This piece meters the air that joins the idle fuel of a small engine's carburetor. It must pass 3 L/min at a pressure difference of 1 kPa. It sits in an aluminium casting, in a hole reamed to 4.5 mm H7 that is 9.5 mm deep from its mouth and leads on into a 3 mm passage, and it may not stand out of the mouth. Filtered air with traces of petrol passes through it at -20 to 50 °C, and it must never work loose under engine vibration. The yearly need is 200,000, one for each carburetor.

Air at 1 kPa reaches √(2 × 1000 / 1.2) = 41 m/s. With a flow coefficient of 0.8, 3 L/min needs 1.53 mm², which a stock 1.4 mm drill gives. The bore runs straight through, so one drill sets the flow.

The jet is free-cutting brass, turned from bar and parted off. It drills cleanly, resists fuel, and expands nearly as aluminium does.

A press fit holds it without a thread. The outside is 4.528 mm, held to h6, so it is at least 0.008 mm tight in the largest hole. The 4 mm length gives the fit a land and still lies well inside the mouth. The leading end is tapered by 0.2 mm in radius over 0.4 mm, so that it enters without shaving the casting.

The model, in FreeCAD:

```python
"""Pilot air jet."""

import FreeCAD as App
import Part
from FreeCAD import Vector

PILOT_AIR_D = 4.5


def tight(d):
    """The radius that is a press fit in a reamed hole."""
    return (d + (0.028 if d < 6 else 0.04)) / 2


def plug(d, length):
    """Pressed in at z = 0, with a lead-in."""
    r = tight(d)
    lead_in = Part.makeCone(r - 0.2, r, 0.4)
    body = Part.makeCylinder(r, length - 0.4, Vector(0, 0, 0.4))
    return lead_in.fuse(body)


JET_LENGTH = 4

bore = Part.makeCylinder(1.4 / 2, JET_LENGTH + 2, Vector(0, 0, -1))
result = plug(PILOT_AIR_D, JET_LENGTH).cut(bore).removeSplitter()
Part.show(result)
```
